In a small robot's claw drive, a link joins a crank pin to an axle on the claw, 22.5 mm away and parallel to it. The crank pin has a 4.8 mm journal, 2.3 mm long, between a gear and a 6 mm head. Measured from the underside of that head, a claw cheek lies 12.8 mm further along the claw's axle, which is a 4.8 mm cross axle. The crank's own shaft, also 4.8 mm across, passes through the link's plane and ends just beyond it. With the claw shut, its centre lies 4.3 mm below the line between the link's two eyes. The pull is 30 N when the claw bites and up to 80 N if it is blocked when raised. Motion is slow and dry, and 10 links are needed a year.

The crank shaft's end decides the shape. A shank 4.8 mm wide and centred on the eyes would reach 2.4 mm down, and the shaft reaches 2.4 mm up: together 4.8 mm, where only 4.3 mm is free. So the shank is set off to lie flush with the tops of the 8.4 mm eyes and comes only 0.6 mm below the line. That leaves 1.3 mm.

The offset adds bending. At 80 N the 2 × 4.8 mm section sees 80 × 1.8 / 7.7 + 80 / 9.6 = 27 MPa, against about 48 MPa for PA12.

At the claw's end a boss 7.6 mm across and 12.5 mm long reaches to within 0.3 mm of the cheek. It keeps the link square on its axle and spaces it without loose bushes. Printing in nylon powder makes boss and shank in one piece, and both 5 mm eyes are reamed in a jig.

The part in CadQuery (millimetres):

```python
"""Link. The boss reaches to the left cheek, and keeps the link square on the claw's axle.

The crank pin's head lies against Z = 0, round the origin. The link is drawn upside down: -Y is up, and -Z points left, to the cheek."""

import math

import cadquery as cq

PLAY = 0.3  # end play of what turns
LEAD_IN = 0.3
BEARING_D = 5
TOY_W = 7.8  # length of the gear hubs
SERVO_DOWN = 15.9
DRIVE_Y = 23.6
GEAR_T = 3.8
HUB_PROUD = (TOY_W - GEAR_T) / 2
GEAR_Y = DRIVE_Y - SERVO_DOWN - PLAY  # left ends of the hubs of two other gears in the drive
LINK_L, LINK_T, LINK_EYE_D, LINK_BOSS_D = 22.5, 2, 8.4, 7.6
LINK_W = 4.8  # the shank lies flush with the tops of the eyes, and so passes over the end of the crank axle
PIN_HEAD_T = 0.8
CRANK_END = GEAR_Y - HUB_PROUD - GEAR_T - 2 * PLAY  # left ends of crank axle and crank pin
LINK_Y = CRANK_END - PIN_HEAD_T  # left face of the shank
CHEEK_Y = 13  # inner faces at the heel
BOSS_L = CHEEK_Y - PLAY - LINK_Y  # of the link

eye_r = LINK_EYE_D / 2
shank_y = LINK_W - eye_r
corner_x = math.sqrt(eye_r**2 - shank_y**2)  # where the shank's edge meets the eye

link = (
    cq.Workplane("XY")
    .moveTo(0, -eye_r)
    .lineTo(LINK_L, -eye_r)
    .threePointArc((LINK_L + eye_r, 0), (LINK_L - corner_x, shank_y))
    .lineTo(corner_x, shank_y)
    .threePointArc((-eye_r, 0), (0, -eye_r))
    .close()
    .extrude(LINK_T)
    .edges("|Z")
    .edges(cq.selectors.BoxSelector((0.1, 0.1, -1), (LINK_L - 0.1, eye_r, LINK_T + 1)))
    .fillet(LINK_T)
)
boss = cq.Workplane("XY", origin=(LINK_L, 0, 0)).circle(LINK_BOSS_D / 2).extrude(-BOSS_L)

result = (
    link.union(boss)
    .faces(">Z")
    .workplane(origin=(0, 0, LINK_T))
    .pushPoints([(0, 0), (LINK_L, 0)])
    .cskHole(BEARING_D, BEARING_D + 2 * LEAD_IN, 90)
)
```
